A machine cabinet's left side needs a closing panel that also carries its service connections. Datum: middle of the panel's outer face; x to the rear, y up.

- Frame opening: x ±245, y -269.5 to +270.5. The surrounding rails have slots for M5 nuts, 20 mm behind the outer face.
- Three box-shaped recesses with 1.5 mm walls are welded behind it. Clear openings: 78 × 78 at (-204, 229); 196 × 212 at (-50, -76.5); 148 × 102 at (169, -216.5).
- Valve manifold, 0.6 kg, inside: M3 threads at (-93 ±46, 219.5 ±26).
- Dump valve, 0.3 kg, on welded studs at (-195 ±28, 58.5).
- Earth lead, inside: welded M4 stud at (190, -11.5). The corner recesses hold the mains switch and the mains inlet, so the panel must be earthed.
- Cable loom: grommet for a 40 mm hole at (178, 240.5).
- Painted, indoor use; removable with hand tools; 200 a year.

Loads are light, so a folded sheet is enough: 1.5 mm DC01, cut by laser, with 30 mm rims that stiffen it and reach over the rail slots. Outside it measures 489 × 539 mm, 1 mm under the opening each way, so it can be pushed in; shims fill the gap at the top.

Two recesses reach the panel's edges. A rim there would collide with their walls, so those two corners are cut away and the welded boxes close them. Each rim stops just before its box. The third recess lies inside the sheet and gets a plain rectangular window of its clear size, so the box's walls butt against the back and can be stitched from inside.

Two M5 screws pass the lower rim at x -200 and 75, two the upper at 10 and 222, all clear of the corner boxes. Paint follows welding, with the studs masked: the earth lead's terminal needs bare metal.

The model, in CadQuery:

```python
"""Left panel."""

import math
import cadquery as cq

UP = (0, 0, 1)
BOTH = (-1, 1)
CLEARANCE = {3: 3.4, 4: 4.5, 5: 5.5, 6: 6.6, 8: 9}
DEPTH = 650
FRAME_Z, FRAME_H = 82, 620
PROFILE, POST = 40, 80
CORE = PROFILE / 2
MID_Z = FRAME_Z + FRAME_H / 2
SHORT_RAIL = DEPTH - 2 * POST
OPENING = FRAME_H - 2 * PROFILE
PANEL_T, PANEL_RIM, PANEL_PLAY = 1.5, 30, 1
PANEL_H, PANEL_Z = OPENING - PANEL_PLAY, MID_Z - PANEL_PLAY / 2  # a panel stands on the lower rail; shims fill the play at its upper screws
LEFT_PANEL_SCREWS = [(-200, -1), (75, -1), (10, 1), (222, 1)]


class Recess:
    """A pocket in the left panel: its middle, its clear size and its depth behind the panel."""

    def __init__(self, y, z, width, height, depth):
        self.y = y
        self.z = z
        self.width = width
        self.height = height
        self.depth = depth


ISOLATOR_RECESS = Recess(-204, 620.5, 78, 78, 32)
REGULATOR_RECESS = Recess(-50, 315, 196, 212, 82)
INLET_RECESS = Recess(169, 175, 148, 102, 34)
LOOM_Z, LOOM_HOLE = 632, 40
VALVE_Y, VALVE_Z = -93, 611
VALVE_SCREWS = [(sx * 46, sy * 26) for sx in BOTH for sy in BOTH]
BRIDGE_Y = 178


def about(centre, points):
    return [(centre[0] + x, centre[1] + y) for x, y in points]


def flange(a, b, height, t):
    """Folds a flange up, at a radius of one thickness, from a sheet on z = 0 that lies left of a-b."""
    along = cq.Vector(*b, 0) - cq.Vector(*a, 0)
    out = along.normalized().cross(cq.Vector(*UP))
    s = math.sqrt(0.5)
    return (
        cq.Workplane(cq.Plane(origin=(*b, 0), xDir=out, normal=along * -1))
        .moveTo(0, 0)
        .threePointArc((2 * t * s, 2 * t * (1 - s)), (2 * t, 2 * t))
        .lineTo(2 * t, height)
        .lineTo(t, height)
        .lineTo(t, 2 * t)
        .threePointArc((t * s, t * (2 - s)), (0, t))
        .close()
        .extrude(along.Length)
    )


x, y = (SHORT_RAIL - PANEL_PLAY) / 2 - 2 * PANEL_T, PANEL_H / 2 - 2 * PANEL_T
upper = (ISOLATOR_RECESS.y + ISOLATOR_RECESS.width / 2, ISOLATOR_RECESS.z - PANEL_Z - ISOLATOR_RECESS.height / 2)
lower = (INLET_RECESS.y - INLET_RECESS.width / 2, INLET_RECESS.z - PANEL_Z + INLET_RECESS.height / 2)

panel = (
    cq.Workplane("XY")
    .polyline([(-x, -y), (lower[0], -y), lower, (x, lower[1]), (x, y), (upper[0], y), upper, (-x, upper[1])])
    .close()
    .extrude(PANEL_T)
    .union(flange((-x, -y), (lower[0] - 2, -y), PANEL_RIM, PANEL_T))
    .union(flange((x, lower[1] + 2), (x, y), PANEL_RIM, PANEL_T))
    .union(flange((x, y), (upper[0] + 2, y), PANEL_RIM, PANEL_T))
    .union(flange((-x, upper[1] - 2), (-x, -y), PANEL_RIM, PANEL_T))
)

openings = (
    cq.Workplane("XY")
    .pushPoints([(REGULATOR_RECESS.y, REGULATOR_RECESS.z - PANEL_Z)])
    .rect(REGULATOR_RECESS.width, REGULATOR_RECESS.height)
    .pushPoints([(BRIDGE_Y, LOOM_Z - PANEL_Z)])
    .circle(LOOM_HOLE / 2)
    .pushPoints(about((VALVE_Y, VALVE_Z - PANEL_Z), VALVE_SCREWS))
    .circle(CLEARANCE[3] / 2)
    .extrude(PANEL_T)
)
panel = panel.cut(openings)

# Screw holes in the panel's upper and lower rim, over the rails' slots.
for edge in BOTH:
    screws = (
        cq.Workplane("XZ")
        .pushPoints([(sx, CORE) for sx, side in LEFT_PANEL_SCREWS if side == edge])
        .circle(CLEARANCE[5] / 2)
        .extrude(-edge * PANEL_H)
    )
    panel = panel.cut(screws)

result = panel
```
